Opposite a servo's output, a small robot's hip or ankle needs a fixed pivot pin, and this piece holds it and closes the servo's pocket. Sizes across the output axis are from that axis, and those along it from the middle of the fork. Up and down are as at the left hip; the right ankle takes the same piece upside down.

The servo holder's side face lies 12.4 mm inward, from 12 mm in front of the axis to 23 mm behind. It has two sockets, 1.6 mm deep and 6 mm high, at its ends: one level with the axis, the other centred 5.1 mm below it. In them are 1.6 mm pilots, 9.4 mm forward and 20.4 mm back, for 2 × 8 mm thread-forming screws with heads 3.8 mm across and 1.7 mm high. The servo's lead passes above the rear one. The servo's case is 12.2 mm high, and its base lies 12.3 mm inward.

The pin has an 8 mm flange, 0.8 mm thick, and a 5 mm journal, 5.7 mm long overall. A fork arm turns on it, with its face 15 mm inward. One leg can carry the whole robot, about 7.5 N; the body then hangs to the inner side and tilts the hip's fork with about 0.19 N m. With two per robot, that is 40 a year.

Only 2.6 mm lies between holder and fork. The cover takes 2.2 mm and leaves 0.4 mm for the fork to turn.

The pin goes in from the servo's side. Its flange sits in a recess 0.8 mm deep and 8.4 mm across, and the servo's case then traps it, so it needs no glue or clip. The 5.2 mm hole holds it over 1.1 mm beyond a small chamfer, and 3.5 mm sticks out for the fork. On one leg the body levers on the pin. The fork loads the pin about 16.5 mm inward, and the servo's output bearing lies some 10 mm outward, so the pin bears up to (190 + 7.5 × 10) / 26.5 = 10 N. The mean pressure in that hole is then 10 / (5 × 1.1) = 1.8 MPa, which is low for PLA. The flange, caught between recess and case, keeps the pin from tipping.

Two bosses, 5.6 mm high, place the cover in the holder's sockets, with 0.2 mm of play on each side. A 2 mm screw has only 0.15 mm in its 2.3 mm hole, so if the cover slips, the screws take the side load first. The front one, nearer the pin, gets about 7 N, or 7 / (2 × 2.2) = 1.6 MPa on its hole, which is low too. The screw heads are sunk 1.6 mm, because on the surface they would catch the fork.

It is a PLA print lying on its outer face, so the pin's seat faces up and needs no support. The rear boss does need one: its corner hangs free over the open screw well, about 5 mm each way and 1.6 mm above the bed. A small support there pulls out from the side.

The model, in FreeCAD:

```python
"""Pivot cover."""

import math
import FreeCAD as App
import Part
from FreeCAD import Vector

FIT = 0.2
PLAY = 0.4
CLEAR = 2.3
HEAD_ROOM = 4.4
SERVO_W, SERVO_NOSE, SERVO_TAIL = 12.2, -6, 17
SERVO_BASE = -12.3
FORK = 15
HOLDER = FORK - PLAY  # what turns inside a fork
POCKET_FLOOR = SERVO_BASE - 0.1
POCKET_NOSE, POCKET_TAIL = SERVO_NOSE - FIT, SERVO_TAIL + FIT
PIN_D = 5
PIN_FLANGE_D = 8
PIN_FLANGE = 0.8
GIMBAL_FRONT = -12
GIMBAL_REAR = 23
COVER_SCREW_AT, COVER_SCREW_SEAT, COVER_BOSS = ((-9.4, 0), (20.4, -5.1)), -13, (2.8, -10.8)  # the rear screw lies under the lead
X = Vector(1, 0, 0)


def block(x0, x1, y0, y1, z0, z1):
    corner = Vector(min(x0, x1), min(y0, y1), min(z0, z1))
    return Part.makeBox(abs(x1 - x0), abs(y1 - y0), abs(z1 - z0), corner)


def rod(d, x0, x1, y=0, z=0):
    """A cylinder along x."""
    return Part.makeCylinder(d / 2, x1 - x0, Vector(x0, y, z), X)


def cut_pin_seat(shape):
    floor, r = POCKET_FLOOR - PIN_FLANGE, PIN_D / 2 + FIT / 2
    shape = shape.cut(rod(2 * r, -FORK, POCKET_FLOOR))
    shape = shape.cut(rod(PIN_FLANGE_D + 2 * FIT, floor, POCKET_FLOOR))
    return shape.cut(Part.makeCone(r, r + 0.3, 0.3, Vector(floor - 0.3, 0, 0), X))


def make_pivot_cover():
    boss_h, boss_x = COVER_BOSS
    cover = block(-HOLDER, POCKET_FLOOR, GIMBAL_FRONT, GIMBAL_REAR, -SERVO_W / 2, SERVO_W / 2)
    for (y0, y1), (y, z) in zip(((GIMBAL_FRONT, POCKET_NOSE - FIT), (POCKET_TAIL + FIT, GIMBAL_REAR)), COVER_SCREW_AT):
        cover = cover.fuse(block(COVER_SCREW_SEAT, boss_x, y0, y1, z - boss_h, z + boss_h)).removeSplitter()
        cover = cover.cut(block(-HOLDER, COVER_SCREW_SEAT, y - math.copysign(HEAD_ROOM / 2, y), y + math.copysign(3, y), z - boss_h, z + HEAD_ROOM / 2))
    cover = cut_pin_seat(cover)
    for y, z in COVER_SCREW_AT:
        cover = cover.cut(rod(CLEAR, COVER_SCREW_SEAT, boss_x, y, z))
    return cover.removeSplitter()


result = make_pivot_cover()
Part.show(result)
```
